On top of a pool robot a jet of 10 m³ of water an hour leaves through a round hole of 64.6 mm in the deck, straight above a spinning propeller. This part covers the hole: it must let the jet out and keep an adult's finger, 12 mm thick, away from the blades. Take as datum the undersides of two bosses in the deck, 39 mm either side of the centre, for 2.9 mm screws from below. The pump's throat, 62 mm in bore, ends 2.5 mm below them, and the deck's surface is 7 to 11 mm above. Sun and chlorinated water act on it all season, and the yearly number is 20,000.

A finger sets the largest opening, and the jet wants as little material in its way as possible. Six spokes and two hexagons would stop an adult's 12 mm, with 10.9 mm across the middle opening and 10.5 mm across the outer ones, and the water would leave at 1.3 m/s. But a small child's finger passes those, and the blades turn only 10 mm below the web. A family's pool can't have that, so I use a web of six spokes and three hexagons, with 8 mm across the middle opening and 6.1 mm across the others. That stops a finger of 8.6 mm, a three-year-old's. The ribs are only 2.1 mm wide at the bottom and thinner above. About 1,970 mm² stay open at the top, so the water leaves at 1.4 m/s. A younger child's finger could still pass, so the manual must also keep children out of the pool while the robot runs.

The web is nearly as deep as the part, which makes the thin ribs stiff. The rim is 64 mm across at its foot and 63.8 mm where it goes up through the deck's hole, with 0.8 mm of play, and its top is tipped back by 5°.

Two ears, 2.2 mm thick, lie under the deck's bosses, so no screw shows. The underside then ends 0.3 mm above the throat. It is injection moulded in ASA for the sun, and the cells widen upward so that the core draws out.

The model, in FreeCAD:

```python
"""Grille. Its z points up along the propeller's axis; the undersides of the deck's bosses are at z = 212."""

import math
import FreeCAD as App
import Part
from FreeCAD import Vector

SIDES = (-1, 1)  # the right and the left side; the robot's front is at -y
RIB_R = 0.6
CLEAR = {2.9: 3.3, 3: 3.4, 3.5: 4, 4: 4.5, 4.2: 4.7}
GRILLE_D, GRILLE_TOP, GRILLE_TILT = 64, 225, 5
GRILLE_Z, GRILLE_EAR, GRILLE_SCREW = 209.8, 2.2, 39


def slope(degrees):
    return math.tan(math.radians(degrees))


def polar(r, degrees):
    return r * math.cos(math.radians(degrees)), r * math.sin(math.radians(degrees))


def outline(items, z=0):
    """A closed wire. A point is a corner, a list of three points an arc."""
    runs = [[Vector(p[0], p[1], z) for p in (item if isinstance(item, list) else [item])] for item in items]
    edges = []
    for run, following in zip(runs, runs[1:] + runs[:1]):
        if len(run) == 3:
            edges.append(Part.Arc(*run).toShape())
        edges.append(Part.LineSegment(run[-1], following[0]).toShape())
    return Part.Wire(edges)


def inset(items, by):
    """The same outline, moved inward."""
    ring = [p for item in items for p in (item if isinstance(item, list) else [item])]
    turn = math.copysign(1, sum(a[0] * b[1] - a[1] * b[0] for a, b in zip(ring, ring[1:] + ring[:1])))
    moved = {}
    for a, p, b in zip(ring[-1:] + ring, ring, ring[1:] + ring[:1]):
        m, n = (Vector(u[1] - v[1], v[0] - u[0], 0).normalize() * turn for u, v in ((a, p), (p, b)))
        shift = (m + n) * (by / (1 + m.dot(n)))
        moved[p] = (p[0] + shift.x, p[1] + shift.y)
    return [[moved[p] for p in item] if isinstance(item, list) else moved[item] for item in items]


def prism(items, z0, z1, draft):
    """An outline drawn at z0 and extruded to z1, narrowing by the draft."""
    high = inset(items, abs(z1 - z0) * slope(draft))
    return Part.makeLoft([outline(items, z0), outline(high, z1)], True, True)


def ringed(solid, count, start=0):
    return [solid.rotated(Vector(0, 0, 0), Vector(0, 0, 1), start + 360 * k / count) for k in range(count)]


def cell(items):
    solid = prism(items, GRILLE_Z - 1, GRILLE_TOP + 4, -1)
    return solid.makeFillet(RIB_R, [e for e in solid.Edges if e.BoundBox.ZLength > 1])


def grille_cells():
    """The web's openings: a middle cell and three rings of six. None lets a finger of 8.6 through."""
    hub, middle, ring, rim, rib = 5.8, 15.2, 24.6, GRILLE_D / 2 - 3.6, 1.05  # the first three are the hexagons' corners
    inner = [inset([polar(a, -30), polar(b, -30), polar(b, 30), polar(a, 30)], rib) for a, b in ((hub, middle), (middle, ring))]
    corners = inset([polar(ring, -30), polar(rim + rib, -30), polar(rim + rib, 30), polar(ring, 30)], rib)
    side = math.degrees(math.radians(30) - math.asin(rib / rim))
    outer = [corners[0], [polar(rim, -side), (rim, 0), polar(rim, side)], corners[3]]
    cells = [cell(inset([polar(hub, 30 + 60 * k) for k in range(6)], rib))]
    for items in (*inner, outer):
        cells += ringed(cell(items), 6)
    return cells


def make_grille():
    r = GRILLE_D / 2
    height = GRILLE_TOP + 4 - GRILLE_Z
    grille = Part.makeCone(r, r - height * slope(0.6), height, Vector(0, 0, GRILLE_Z))

    profile = [(0, -1), (r - 4.4, -1), (r - 3.4, 0), (r - 1.6, 0), (r + 1, -2.2), (r + 5, -2.2), (r + 5, 10), (0, 10)]
    wire = Part.makePolygon([Vector(0, y, z) for y, z in profile + profile[:1]])
    dish = Part.Face(wire).revolve(Vector(0, 0, 0), Vector(0, 0, 1), 360)
    tipped = App.Placement(Vector(0, 0, GRILLE_TOP), App.Rotation(Vector(1, 0, 0), -GRILLE_TILT))
    grille = grille.cut(dish.transformed(tipped.toMatrix()))

    # ears
    x, w = GRILLE_SCREW, 9 / 2
    slot = outline([[(x, -w), (x + w, 0), (x, w)], [(-x, w), (-x - w, 0), (-x, -w)]], GRILLE_Z)
    ears = Part.Face(slot).extrude(Vector(0, 0, GRILLE_EAR))
    ears = ears.cut([Part.makeCylinder(CLEAR[2.9] / 2, GRILLE_EAR, Vector(s * GRILLE_SCREW, 0, GRILLE_Z)) for s in SIDES])
    grille = grille.fuse(ears).removeSplitter()

    return grille.cut(grille_cells())


result = make_grille()
Part.show(result)
```
